- The battery of a sub-250 g quadcopter lies on this plate, held by a 15 mm strap that wraps round both.
- Datum: frame centre, x to the side, y forward.
- Five round posts, 5 mm across with M3 threads, meet the inner face at (±25.5, ±20.3) and (0, -65.5).
- Two camera supports meet it at (±12.8, 39), one M2 screw each.
- The camera pivots at y 51, 10 mm below the inner face. It is 23.3 mm high and tilts 15 to 45° up; its top must clear the plate's front edge.
- Nothing may press into the battery.
- Loads: strap tension, the battery's weight in hard turns, and crashes upside down.
- Kept as light as possible; 2,000 a year.

A soft battery pack decides the outer face: all seven screws are countersunk flush and the outer edge is chamfered. The window edges stay square, so a soft pack has to be tried on them. The plate is routed from 2 mm phenolic laminate, which needs no tooling and is light.

The strap runs through two long slots beside the spine. Each is 5.1 mm wide and at least 17 mm long, so a 15 mm strap lies flat. The strap passes under the plate between the slots, so its pull bears on their inner edges, where 5.9 mm of laminate is left beside the middle window. The 3.6 mm rail outside each slot takes none of that pull; it ties the front and rear posts together.

At the front, two horns reach the camera supports' screws and end at y 42.3. That is 8.7 mm behind the pivot. At 15° the horn's corner is 8.7 sin 15 + 10 cos 15 = 11.91 mm from the camera's mid-plane, 0.26 mm more than half its height.

Between the posts the plate is a lattice: a split spine, with slanting ribs out to the four corner posts. The tail narrows to the single rear post.

CAD program (CadQuery, mm):

```python
"""Top plate."""

import math
import cadquery as cq

MOTOR_SPAN, MOTOR_BASE = 168, 133.7
ARM_ANGLE = math.degrees(math.atan2(MOTOR_BASE, MOTOR_SPAN))
PLATE_T = 2
EDGE_BREAK = 0.3
ARM_SCREW_REACH = 32.6
TAIL_Y = -65.5
CHEEK_X = 12.8  # middle of each camera plate
HORN_SCREW_Y, HORN_END = 39, 42.3
M2_HOLE = 2.2  # ISO 273, fine
M3_HOLE = 3.1  # close, as it lines the posts up
M2_SINK, M3_SINK = 4.2, 6.2  # 90 degrees, for DIN 7991 heads
WINDOW_R = 0.8  # the least inside radius, a little over the router bit's
BODY_HALF = 20.1
LOBE_REACH = 37.3
SHOULDER_Y = 24.8
NOSE_HALF = 15.8
SPINE_HALF = 1.9


def turned(x, y, angle):
    """The point (x, y) turned about the origin."""
    c, s = math.cos(math.radians(angle)), math.sin(math.radians(angle))
    return x * c - y * s, x * s + y * c


def on_arm(along, across, radius):
    """A corner given along and across the line from the frame's centre to the front post on the +x side."""
    return *turned(along, across, ARM_ANGLE), radius


def flip_x(corners):
    return [(-x, y, r) for x, y, r in reversed(corners) if x]


def flip_y(corners):
    return [(x, -y, r) for x, y, r in reversed(corners) if y]


def rounded(corners):
    """A closed wire through corners (x, y, radius)."""
    points = [cq.Vector(x, y, 0) for x, y, _ in corners]
    face = cq.Face.makeFromWires(cq.Wire.makePolygon(points, close=True))
    for point, (_, _, radius) in zip(points, corners):
        corner = min(face.Vertices(), key=lambda v: (v.Center() - point).Length)
        face = face.fillet2D(radius, [corner])
    return face.outerWire()


def symmetric(half):
    """The wire of a half outline and its mirror image."""
    return rounded(half + flip_x(half))


def pairs(*windows):
    """Each window on both sides of the centre line."""
    return [rounded(side) for window in windows for side in (window, flip_x(window))]


QUADRANTS = ((1, 1), (-1, 1), (-1, -1), (1, -1))
ARM_SCREW_X, ARM_SCREW_Y = turned(ARM_SCREW_REACH, 0, ARM_ANGLE)
ARM_SCREWS = [(sx * ARM_SCREW_X, sy * ARM_SCREW_Y) for sx, sy in QUADRANTS]
TAIL_SCREW = (0, TAIL_Y)
POSTS = [*ARM_SCREWS, TAIL_SCREW]
HORN_SCREWS = [(side * CHEEK_X, HORN_SCREW_Y) for side in (1, -1)]
TOP_LOBE = [(BODY_HALF, 10.4, 4), on_arm(32.3, -4.6, 4), on_arm(LOBE_REACH, -2.4, 1.2)]
SHOULDER = (27.9, SHOULDER_Y, 1.2)


def top_outline():
    tail = [(4.4, TAIL_Y - 4.4, 4.3), (4.4, -61, 6), (9.9, -56, 4), (9.9, -50.4, 1.5), (13.8, -46.6, 3), (13.8, -SHOULDER_Y, 10)]
    horn = [(NOSE_HALF, SHOULDER_Y, 7.5), (NOSE_HALF, HORN_END, 2.5), (8.4, HORN_END, 1), (5.1, 39.2, 2)]
    return symmetric([*tail, *flip_y([*TOP_LOBE, SHOULDER]), *TOP_LOBE, SHOULDER, *horn])


def top_windows():
    r, spine, rail = WINDOW_R, 2.4, 8.3
    horn = [(4.2, 33.9, 1), (9.6, 28.5, 1), (12, 30.9, 1), (12, 36.6, 1), (6.9, 36.6, 1)]
    front_lobe = [(7.3, 21.9, 1), (14, 15.2, 1), (16.5, 17.7, 1), (16.5, 22.7, 1), (12.3, 26.9, 1.2)]
    front = [(spine, 11.5, r), (rail, 8, r), (rail, 16.7, r), (spine, 22.6, r)]
    strap = [(11.4, -14.5, r), (16.5, -9.4, 1), (16.5, 8.5, 1), (11.4, 13.6, r)]  # takes a 15 mm battery strap
    rear = [(spine, -23.2, r), (rail, -17.3, r), (rail, -11.5, r), (4.5, -11.5, 1.5), (spine, -14.3, 1.5)]
    rear_lobe = [(rail, -24.5, r), (11, -24.5, 1), (16.5, -19.5, 1), (16.5, -14.4, r), (rail, -22.6, r)]
    bay = [(SPINE_HALF, -38, 1), (10.5, -50.2, 1.2), (10.5, -34, 1.5), (6.2, -28, 1.5), (6.2, -25.8, r), (SPINE_HALF, -25.8, r)]
    kite = [(SPINE_HALF, -59.2, 1), (7.3, -55.2, 1), (7.3, -50, 1), (SPINE_HALF, -42.4, 1.1)]
    return [*pairs(horn, front_lobe, front, strap, rear, rear_lobe, bay, kite), symmetric([(5.5, -9, 1), (5.5, 3.1, 1), (0, 8.4, 1.2)])]


def routed_plate(outline, windows, sunk_m3, sunk_m2):
    """A body plate with its chamfered, countersunk face on top."""
    return (
        cq.Workplane("XY")
        .newObject([outline])
        .toPending()
        .extrude(PLATE_T)
        .faces(">Z")
        .edges()
        .chamfer(EDGE_BREAK)
        .newObject(windows)
        .toPending()
        .cutBlind(PLATE_T)
        .faces(">Z")
        .workplane(origin=(0, 0, PLATE_T))
        .pushPoints(sunk_m3)
        .cskHole(M3_HOLE, M3_SINK, 90)
        .faces(">Z")
        .workplane(origin=(0, 0, PLATE_T))
        .pushPoints(sunk_m2)
        .cskHole(M2_HOLE, M2_SINK, 90)
    )


result = routed_plate(top_outline(), top_windows(), sunk_m3=POSTS, sunk_m2=HORN_SCREWS)
```
